- Needed: four a year, one for each level thruster of an underwater vehicle.
- Job: hang the thruster under a deck.
- Datum: the thruster's axis; x up toward the deck, z along the axis from the propeller's plane.
- Below: two clamps round the thruster, centred at z −162 and −130. Their flat faces stand 6 off the axis plane, and each has M6 screws at x 50 and 68.
- The thruster's body reaches radius 35.
- Above: a flat pad at x 138, with M6 screws from above at z −186 and −106.
- Load: thrust of 250 N, 400 N at peak, either way along the axis; 4 N m of motor torque about it.
- Sea water; the clamps are aluminium.

Thrust acts along the axis, so I stand a flat plate in the plane that holds both the axis and the deck screws. It is then loaded edgewise, where it is stiffest.

At peak the moment at the pad is 400 × 0.138 = 55 N m. A plate 12 thick and 120 long sees 55,200 / 28,800 = 1.9 MPa. The two top screws, 80 apart, share it as a pair of about 690 N. Motor torque bends the plate the thin way, at under 2 MPa. Stress doesn't set the thickness: the M6 threads in the top edge do, as 12 mm leaves 3 of metal either side.

It is milled from 6061-T6 plate, 100 × 120, with 6 mm corners. The lower edge stops at x 38, 3 clear of the body. The clamp screws thread right through the plate, and the top threads are 19 deep.

The part in CadQuery (millimetres):

```python
"""Level pylon. x points up, as in the brief; y runs along the thruster's axis, as the brief's z; z runs through the plate, from 0 at the clamps' flat faces."""

import cadquery as cq

UPPER_Z = 620
THRUSTER_Z = 470
CLAMP_T = 12
CLAMP_Z = [-168, -136]
CLAMP_SCREW_X = [50, 68]
PAD_T = 12
PYLON_T, PYLON_FOOT, PYLON_Z, PYLON_W, PYLON_SCREW = 12, 38, -146, 120, 40
PORT = 12.7
PITCH = {3: 0.5, 4: 0.7, 5: 0.8, 6: 1, 8: 1.25, 10: 1.5, 12: 1.75, PORT: 1.27}
TAP_DRILL = {3: 2.5, 4: 3.3, 5: 4.2, 6: 5, 8: 6.8, 10: 8.5, 12: 10.2, PORT: 11.5}
SIDES = (1, -1)  # either way from the plate's middle, along the thruster's axis

PYLON_END = UPPER_Z - THRUSTER_Z - PAD_T
PYLON_FACE = [(x, z + CLAMP_T / 2) for x in CLAMP_SCREW_X for z in CLAMP_Z]
PYLON_TOP = [(PYLON_Z + s * PYLON_SCREW, 0) for s in SIDES]

pylon = (
    cq.Workplane("XY")
    .moveTo((PYLON_FOOT + PYLON_END) / 2, PYLON_Z)
    .rect(PYLON_END - PYLON_FOOT, PYLON_W)
    .extrude(PYLON_T)
    .edges("|Z")
    .fillet(6)
    .copyWorkplane(cq.Workplane("XY", origin=(0, 0, PYLON_T)))
    .pushPoints(PYLON_FACE)
    .hole(6)
    .copyWorkplane(cq.Workplane("YZ", origin=(PYLON_END, 0, PYLON_T / 2)))
    .pushPoints(PYLON_TOP)
    .hole(6, 19)
    .pushPoints(PYLON_TOP)
    .hole(TAP_DRILL[6], 19 + 2 * PITCH[6])
)

result = pylon
```
